- Closes the stack of bearing rings and spacers on a machine leg's knee shaft.
- Shaft: 20 mm, with an M8 thread in its end.
- Last piece of the stack: a ball bearing's inner ring, 20 mm bore and 25.4 mm outside. Its face stands 1 mm beyond the shaft's end.
- The outer ring and its seal stand still and mustn't be touched.
- The screw's head is 13 mm across.
- Clamping force: 3 kN is enough, as no torque passes through the shaft.
- Room: 30 mm outward, under a cover.
- Two a year.

The shaft ends 1 mm short, so the washer pulls on the inner ring alone and the stack is really clamped. A standard M8 washer of 16 mm would drop into the ring's bore. I make this one 25 mm across, just inside the inner ring's own edge, so it stays off the seal.

It is bent like a dish: the ring holds it at a radius of about 11 mm, and the head pulls at about 5.5 mm. Across the 9 mm hole, 4 mm of thickness gives 1,500 x 0.64 x 5.5 / 42.7 = 124 MPa. C45 takes that easily, while at 2 mm it would be four times as much. This holds only at 3 kN, so the screw is tightened to 5 N m (0.2 x 0.008 x 3,000 = 4.8), with medium thread locker. The 25 N m usual for M8 would pull about 16 kN, and at 124 x 16 / 3 = 660 MPa the washer would stay bent. Turned from bar, chamfered and blackened.

CAD program (build123d, mm):

```python
"""Knee washer."""

from build123d import *

LEAD_IN = 0.5  # chamfer on shaft ends, spigots and seats
KNEE_HEAD_D = 25
KNEE_WASHER_OUT, KNEE_WASHER_IN = [(KNEE_HEAD_D, 0, 4)], [(9, 0, 4)]
HIGH = (Align.CENTER, Align.CENTER, Align.MAX)


def mouths(holes, inward=0):
    """A place at the mouth of each hole, with z pointing out of it."""
    way = Vector(holes.way)
    return [Plane(Vector(p) + way * inward, z_dir=-way).location for p in holes.at]


def drill(*sets):
    for holes in sets:
        with Locations(*mouths(holes, -1)):
            past = 1 if holes.blind else 1.5
            Cylinder(holes.d / 2, holes.depth + past, align=HIGH, mode=Mode.SUBTRACT)
            if holes.blind and holes.kind == "tap":
                Cylinder(holes.core / 2, holes.depth + 1 + 2 * holes.pitch, align=HIGH, mode=Mode.SUBTRACT)
            if holes.blind and holes.kind == "ream":
                Cylinder(holes.d / 2 - 0.1, holes.depth + 1.6, align=HIGH, mode=Mode.SUBTRACT)
            if holes.head:
                Cylinder(holes.head[0] / 2, holes.head[1] + 1, align=HIGH, mode=Mode.SUBTRACT)
            if holes.sink:
                Cone(1, holes.sink / 2 + 1, holes.sink / 2, align=HIGH, mode=Mode.SUBTRACT)


def contour(steps, inside=False):
    """Radius and height along the steps of a turned piece, with a lead-in on each edge that stands out."""
    side, points = -1 if inside else 1, []
    for k, (d, z0, z1, *_) in enumerate(steps):
        for z, other, way in ((z0, k - 1, 1), (z1, k + 1, -1)):
            rise = side * (d - steps[other][0]) / 2 if 0 <= other < len(steps) else 9
            lead = LEAD_IN if rise >= 1 else 0
            points += [(d / 2 - side * lead, z), (d / 2, z + way * lead)][::way] if lead else [(d / 2, z)]
    return points


def half_section(outside, inside=()):
    """The half section of a turned piece; a bore that ends short of the piece is blind."""
    low, high = outside[0][1], outside[-1][2]
    bore = contour(inside, True)
    if not inside or inside[0][1] > low:
        bore = [(0, low)] + ([(0, inside[0][1]), (inside[0][0] / 2, inside[0][1])] + bore[2:] if inside else [(0, high)])
    with BuildSketch(Plane.XZ) as sketch:
        Polygon(*contour(outside), *bore[::-1], align=None)
    return sketch.sketch


def turned(outside, inside=(), *holes):
    with BuildPart() as piece:
        revolve(half_section(outside, inside), Axis.Z)
        drill(*holes)
    return piece.part


result = turned(KNEE_WASHER_OUT, KNEE_WASHER_IN)
```
